The middle housing of a pan-tilt camera head holds everything else in the head. Datum: the tilt axis, which runs level across it.

- Above: the neck's underside at +86 mm, with a 32 mm pilot and four M4 screws on a 42 mm circle at 45 degrees. A loose electrical plug on a holder of 43.4 × 11.4 mm, 1.5 mm thick, must float 0.3 mm each way just under the pilot, which is 4 mm long.
- Left and right: two flat covers with inner faces 62 mm apart carry the tilt bearings and close the housing. On each, a 2 mm high spigot enters the housing with 0.05 mm of play all round and centres the bearing.
- Inside: a motor and gear reach 63 mm above the axis and 55 mm behind it; cable loops reach 55 mm in front. A circuit board on one cover reaches 76 mm above the axis and 57 mm in front.
- Front: an M12 status lamp at +46 mm.

About 5 kg hangs from the neck; an end-buffer hit adds up to 500 N sideways at the tilt axis. Damp, dripping air. 100 a year.

A casting would still need machining on the roof, both sides and the front, and 100 a year is little for a pattern. I mill the frame from a 6061 block and powder-coat its outside. The neck's seat and the slot in the roof, the sides' edges, the inside and all holes are masked, since a coat of 0.08 mm would keep out the neck's pilot and the covers' spigots.

It is a ring, open to both sides, so the tilt drive can be built on a cover and slid in. The ring is 144 mm deep and 142 mm high, with 7 mm walls. Six M3 threads in each side's edge hold a cover. Inner corners have a 7 mm radius for a stout cutter.

The roof has the 32 mm hole and, across it, a slot 44 × 12 mm and 5.8 mm deep, where the neck's pilot shuts in the plug's holder. In a buffer hit, 500 N × 86 mm = 43 N m pulls about 720 N on each of two M4 screws, or 1,020 N on one when the head is panned 45 degrees, which the roof's threads hold.

A band stands 4 mm proud across the front, between two grooves that leave 4 mm of wall.

The model, in build123d:

```python
"""Head frame."""

import math
from build123d import *

HOLDER_SLOT = (44, 12, 5.8)
NECK_PCD = 42
NECK_PILOT = (32, 4)
HEAD_HALF, HEAD_DEPTH, HEAD_TOP, HEAD_BOTTOM, HEAD_WALL, COVER_T = 37, 72, 86, -56, 7, 6
HEAD_ROOF = (8, 20)
BADGE_Z = 46
BADGE_HOLE = 12.2
BAND_Z, BAND_H, BAND_PROUD, BAND_GROOVE = -3, 50, 4, (8, 3)  # the band across the front, and the groove above and below it
COVER_SCREWS = [(way * y, z) for way in (-1, 1) for y, z in ((54, HEAD_TOP - HEAD_WALL / 2), (HEAD_DEPTH - HEAD_WALL / 2, 15), (54, HEAD_BOTTOM + HEAD_WALL / 2))]
FRAME_HALF = HEAD_HALF - COVER_T
PITCH = {3: 0.5, 4: 0.7, 5: 0.8, 6: 1, 10: 1.5}
THREAD_DEPTH = {"box": 14, "clip": 9, "side plate": 14, "tower": 10, "motor plate": 10, "axle": 10, "worm": 8, "pillar": 14,
                "cover": 8, "bracket": 8, "encoder": 6, "board": 5, "pod": 5.5}  # of the blind threads
LEAD_IN = 0.5
CUT = Mode.SUBTRACT


def cos(degrees):
    return math.cos(math.radians(degrees))


def frame(origin, z_dir, x_dir=None):
    return Plane(origin, x_dir=x_dir, z_dir=z_dir).location


def corners(x, y):
    return [(a * x, b * y) for a in (-1, 1) for b in (-1, 1)]


def square_on(circle):
    """Four points on a bolt circle, at 45 degrees."""
    return corners(circle / 2 * cos(45), circle / 2 * cos(45))


def tapped(d, depth):
    """A blind thread, drilled three pitches deeper."""
    CounterBoreHole((d - PITCH[d]) / 2, d / 2, depth, depth + 3 * PITCH[d])


BADGE = frame((0, -HEAD_DEPTH, BADGE_Z), (0, -1, 0))


def head_outline(inset=0.0):
    """Seen along the tilt axis: a flat underside, upright ends and a bevelled roof."""
    rear = [(HEAD_DEPTH, HEAD_BOTTOM), (HEAD_DEPTH, HEAD_TOP - HEAD_ROOF[1]), (HEAD_DEPTH - HEAD_ROOF[0], HEAD_TOP)]
    with BuildSketch() as outline:
        Polygon(*rear, *[(-y, z) for y, z in rear[::-1]], align=None)
        if inset:
            offset(amount=-inset, kind=Kind.INTERSECTION)
        fillet(outline.vertices(), 2 * HEAD_WALL - inset if inset else 3)
    return outline.sketch


def banded_outline():
    with BuildSketch() as outline:
        add(head_outline())
        with Locations((-HEAD_DEPTH, BAND_Z)):
            Rectangle(2 * BAND_PROUD, BAND_H)
    return outline.sketch


def band_grooves():
    """Their floors; they run out at both sides of the frame."""
    width, deep = BAND_GROOVE
    with BuildSketch(Plane.XZ.offset(HEAD_DEPTH - deep)) as grooves:
        with Locations((0, BAND_Z)), GridLocations(0, BAND_H + width, 1, 2):
            SlotCenterToCenter(2 * HEAD_HALF, width)
    return grooves.sketch


def holder_slot():
    with BuildSketch(Plane.XY.offset(HEAD_TOP)) as slot:
        SlotOverall(*HOLDER_SLOT[:2], rotation=90)
    return slot.sketch


with BuildPart() as housing:
    with BuildSketch(Plane.YZ):
        add(banded_outline())
        add(head_outline(HEAD_WALL), mode=CUT)
    extrude(amount=FRAME_HALF, both=True)
    extrude(band_grooves(), amount=BAND_GROOVE[1], mode=CUT)
    chamfer([edge for face in housing.faces().filter_by(Axis.X) for edge in face.inner_wires()[0].edges()], LEAD_IN)
    with Locations(*[frame((way * FRAME_HALF, y, z), (way, 0, 0)) for way in (-1, 1) for y, z in COVER_SCREWS]):
        tapped(3, THREAD_DEPTH["cover"])
    with Locations((0, 0, HEAD_TOP)):
        CounterSinkHole(NECK_PILOT[0] / 2, NECK_PILOT[0] / 2 + LEAD_IN, HEAD_WALL + 1, 90)
        with Locations(*square_on(NECK_PCD)):
            Hole(2, HEAD_WALL + 1)
    extrude(holder_slot(), amount=-HOLDER_SLOT[2], mode=CUT)
    with Locations(BADGE):
        Hole(BADGE_HOLE / 2, HEAD_WALL + 1)

result = housing.part
```
